A shaft-mounted reducer would spin round its shaft if nothing held its case. The piece wanted here bolts to the reducer's end face and carries the reaction to an upright link. With the shaft's axis as datum, the face has a 200 mm spigot and twelve M12 threads on a 245 mm circle, the first 15° off the horizontal. The link pulls or pushes vertically at a point 450 mm away on that horizontal, through a spherical bearing 35 mm in diameter with an outer ring 12 mm wide. Peak torque is 6,200 N m either way. Nothing may hang more than 150 mm below the axis, because of the floor. Make 120 a year.

At 450 mm the torque becomes 6,200 / 0.45 = 13.8 kN at the eye. That is bending in the plane of a flat plate, so I cut the arm from 15 mm S355 by laser, with no bends or welds. The thickness holds the whole 12 mm bearing ring.

The outline is two arcs joined by tangents, 40 mm in radius at the eye and 140 mm at the reducer. The large end leaves 10.7 mm outside the bolt holes and stays inside the floor limit. Width grows with the moment: 250 mm from the eye the arm is 196 mm deep, and 3.45 kN m gives 36 MPa. The bolt holes are drilled in a jig, and the eye is bored to 34.96 mm for a press fit. Three 9 mm holes along the middle clamp the plate for that work.

CAD program (FreeCAD, mm):

```python
"""Torque arm. Drawn about its eye; the large end is bolted to the reducer's flange."""

import math
import FreeCAD as App
import Part
from FreeCAD import Vector

REDUCER_D = 280
REDUCER_SPIGOT, REDUCER_PCD, REDUCER_BOLTS = 200, 245, 12
TORQUE_L = 450
TORQUE_T = 15
EYE_R = 40
EYE_BEARING = (20, 35, 12, 20)                            # GE 20 LO spherical plain bearing: bore, diameter, widths of the outer and inner ring
EYE_BORE = EYE_BEARING[1] - 0.04
CLEAR = {3: 3.2, 4: 4.5, 5: 5.5, 6: 6.6, 8: 9, 10: 11, 12: 13.5, 16: 17.5, 20: 22}


def circle(pcd, count, start=0):
    return [(pcd / 2 * math.cos(a), pcd / 2 * math.sin(a)) for a in (math.radians(start + 360 * k / count) for k in range(count))]


def about(centres, points):
    return [(x + u, y + v) for x, y in centres for u, v in points]


def holes(d, start, end, at=((0, 0),)):
    return [Part.makeCylinder(d / 2, end - start, Vector(x, y, start)) for x, y in at]


def bored(d, start, end, lead=1):
    """A seat on the axis, with a lead-in at each end."""
    r = d / 2
    return Part.makeCone(r + lead, r, lead, Vector(0, 0, start)).multiFuse([
        Part.makeCylinder(r, end - start - 2 * lead, Vector(0, 0, start + lead)),
        Part.makeCone(r, r + lead, lead, Vector(0, 0, end - lead)),
    ])


SIDES = (1, -1)
REDUCER_HOLES = circle(REDUCER_PCD, REDUCER_BOLTS, 15)
WEB_HOLE = 9
ARM_CLAMPS = [(70 + 90 * k, 0) for k in range(3)]

a = math.acos((EYE_R - REDUCER_D / 2) / TORQUE_L)
small, large = ([Vector(x + r * math.cos(a), s * r * math.sin(a), 0) for s in SIDES] for x, r in ((0, EYE_R), (TORQUE_L, REDUCER_D / 2)))
profile = Part.Wire([
    Part.Arc(small[0], Vector(-EYE_R, 0, 0), small[1]).toShape(),
    Part.LineSegment(small[1], large[1]).toShape(),
    Part.Arc(large[1], Vector(TORQUE_L + REDUCER_D / 2, 0, 0), large[0]).toShape(),
    Part.LineSegment(large[0], small[0]).toShape(),
])
arm = Part.Face(profile).extrude(Vector(0, 0, TORQUE_T))
arm = arm.cut(bored(EYE_BORE, 0, TORQUE_T))
arm = arm.cut(
    holes(REDUCER_SPIGOT + 0.5, 0, TORQUE_T, [(TORQUE_L, 0)])
    + holes(CLEAR[12], 0, TORQUE_T, about([(TORQUE_L, 0)], REDUCER_HOLES))
    + holes(WEB_HOLE, 0, TORQUE_T, ARM_CLAMPS)
)

result = arm.removeSplitter()
Part.show(result)
```
